- Keeps the body of a shaft encoder from turning, while the body follows every small movement of the motor shaft it rides on.
- Datum: shaft axis, on the floor of a round well 96 mm across.
- Well floor: two M3 threads at (39.5, -17.5) and (-39.5, 17.5). It is open in the middle, 72 mm across, which gives room to the heads of the encoder's screws, 2.4 mm high under the arm.
- Encoder: body 56 mm across, two M3 threads at radius 21, at 120° and 300°. Its 12 mm shaft passes through the middle.
- Spacers of 1 mm keep the arm off both the floor and the encoder.
- Movement: 0.05 mm across the shaft at up to 9,000 rpm; 0.3 mm along it as the motor warms.
- The encoder's bearings may take 10 N from this. About the shaft the hold should exceed 1,000 Nm/rad.
- Up to 100 °C. 5,000 a year.

The arm must be soft in three directions and stiff in one. A flat ring, 53 mm inside and 72 outside, floats between two pairs of leaves. One pair runs along x to the encoder's screws and bends when the body moves in y. The other runs along y to the well's screws and bends for x. Torque pulls the leaves along their length, where they are stiff; I estimate 1,400 Nm/rad, to be tested.

Each leaf is 2 mm wide, 0.61 thick and about 25.6 mm long between its ends. 12EI/L³ gives 56 N/mm, so a pair gives 112, and 0.05 mm costs the bearings under 6 N. The leaf then sees about 90 MPa, low for hard 301. Along the shaft the thin sheet bends easily.

Two horns on the ring carry the outer leaves, and everything stays inside the 96 mm well. One stroke of a compound die cuts holes and outline together.

The part in build123d (millimetres):

```python
"""Torque arm. A ring between two crossed pairs of leaves: one pair holds the encoder, the other stands on the well's floor.
z = 0 is the arm's underside, 1 above that floor, and z points out of the well.

It gives 90 to 110 N/mm across the shaft, so 0.05 of run-out and play cost the encoder's bearings 5 N,
and it is soft along the shaft; about the shaft it is stiff, 1,400 Nm a radian."""

import math
from build123d import *

ENCODER_PCD = 42
ENCODER_SCREW_ANGLE = 120
ARM_T, ARM_RING, ARM_LEAF, ARM_PAD_D = 0.61, (26.5, 36), 2, 8
ARM_FOOT, ARM_HORN = (39.5, -17.5), (12, 22)  # screw in the well's floor, and the horn of the ring that its leaf springs from


def polar(r, degrees):
    return r * math.cos(math.radians(degrees)), r * math.sin(math.radians(degrees))


def circle_of(r, count, first=0):
    return [polar(r, first + 360 * k / count) for k in range(count)]


def is_corner(face, vertex):
    ways = [edge % end for edge in face.edges() for end in (0, 1) if (edge @ end - Vector(vertex)).length < 1e-4]
    return ways[0].cross(ways[1]).length > 0.05


def opposite(point):
    return [point, (-point[0], -point[1])]


ARM_SCREWS = opposite(ARM_FOOT)
ENCODER_SCREWS = circle_of(ENCODER_PCD / 2, 2, ENCODER_SCREW_ANGLE)

(x, y), (foot_x, foot_y), (r_in, r_out) = ENCODER_SCREWS[0], ARM_FOOT, ARM_RING
start = (Align.MIN, Align.CENTER)
with BuildPart() as part:
    with BuildSketch() as sketch:
        Circle(r_out)
        with PolarLocations(0, 2), Locations((r_in / 2, sum(ARM_HORN) / 2)):
            Rectangle(foot_x + ARM_LEAF / 2 - r_in / 2, ARM_HORN[1] - ARM_HORN[0], align=start)
        Circle(r_in, mode=Mode.SUBTRACT)
        with PolarLocations(0, 2):
            with Locations((x, y)):
                Rectangle(r_in - x, ARM_LEAF, align=start)
                Circle(ARM_PAD_D / 2)
            with Locations(ARM_FOOT):
                Rectangle(ARM_HORN[0] - foot_y, ARM_LEAF, 90, align=start)
                Circle(ARM_PAD_D / 2)
        fillet([v for v in sketch.vertices() if is_corner(sketch.face(), v)], 0.6)
        with Locations(*ARM_SCREWS, *ENCODER_SCREWS):
            Circle(1.7, mode=Mode.SUBTRACT)
    extrude(amount=ARM_T)

result = part.part
```
